Needed: 400 braces a year that keep a gantry's uprights at right angles to their feet. Each stands in the corner between a level foot plate and an upright 150 mm high, and moves with the bridge, so its mass counts. Take the corner as the datum. The foot reaches 85 mm forward, with M6 screws from below at 32 and 66 mm. The upright has M6 screws from behind at 30, 70 and 126 mm up. All lie in the brace's middle plane. The counterbores of other screws in the foot begin 8.5 mm to one side of that plane and must stay open for a key. The load tips the upright backward with about 20 N m for each brace.

The brace's job is a true right angle, so both seats are milled from one zero, in 6061-T6 flat bar. Bent or welded sheet would need the same cut afterwards.

The moment pulls at the top screw with about 20 / 0.126 = 160 N, so stiffness matters more than strength. The foot is 80 mm long, the back 138 mm high and the head 45 mm deep. At 15 mm thick it clears the neighbouring counterbores by 1 mm and leaves 4.5 mm of metal beside each M6 thread.

A window takes out about a third of the outline, some 120 g. Around it stay bars of 18 mm at foot and back, 15 mm along the slope and 22 mm at the head, with 6 mm corners for the cutter. The two lower back threads run through into the window; the others are blind, 12.5 and 13 mm deep.

The part in CadQuery (millimetres):

```python
"""Gusset."""

import math
import cadquery as cq

GUSSET_T = 15
GUSSET_H = 138
GUSSET_FOOT = 80
GUSSET_HEAD = 45
GUSSET_BAR, WINDOW_TOP, WINDOW_R = 18, 116, 6
GUSSET_FOOT_SCREWS, GUSSET_BACK_SCREWS = (-66, -32), (30, 70, 126)
THREAD_PITCH = {3: 0.5, 4: 0.7, 5: 0.8, 6: 1, 10: 1}


def tapped(plane, mouths, size, depth, through=True):
    """Tapped holes from a plane into the part, blind ones with their pilot holes."""
    holes = cq.Workplane(plane).pushPoints(mouths).circle(size / 2).extrude(depth)
    if not through:
        d, deep = pilot(size, depth)
        holes = holes.union(cq.Workplane(plane).pushPoints(mouths).circle(d / 2).extrude(deep))
    return holes


def pilot(size, depth):
    """Diameter and depth of the drilled hole that a tap follows."""
    return size - THREAD_PITCH[size], depth + 2 * THREAD_PITCH[size]


def gusset_outline():
    return (
        cq.Workplane("YZ")
        .polyline([(-GUSSET_FOOT, 0), (0, 0), (0, GUSSET_H), (-GUSSET_HEAD, GUSSET_H)])
        .close()
        .extrude(GUSSET_T / 2, both=True)
        .edges("|X and >Z")
        .edges("<Y")
        .fillet(3)
    )


def gusset_window():
    lean = math.atan((GUSSET_FOOT - GUSSET_HEAD) / GUSSET_H)
    low, high = (GUSSET_T / math.cos(lean) - GUSSET_FOOT + z * math.tan(lean) for z in (GUSSET_BAR, WINDOW_TOP))
    return (
        cq.Workplane("YZ")
        .polyline([(low, GUSSET_BAR), (-GUSSET_BAR, GUSSET_BAR), (-GUSSET_BAR, WINDOW_TOP), (high, WINDOW_TOP)])
        .close()
        .extrude(GUSSET_T, both=True)
        .edges("|X")
        .fillet(WINDOW_R)
    )


foot = tapped("XY", [(0, y) for y in GUSSET_FOOT_SCREWS], 6, 12.5, False)
upright = tapped("XZ", [(0, z) for z in GUSSET_BACK_SCREWS[:-1]], 6, GUSSET_BAR)  # these open into the window
head = tapped("XZ", [(0, GUSSET_BACK_SCREWS[-1])], 6, 13, False)

gusset = gusset_outline().cut(gusset_window()).cut(foot).cut(upright).cut(head)

result = gusset
```
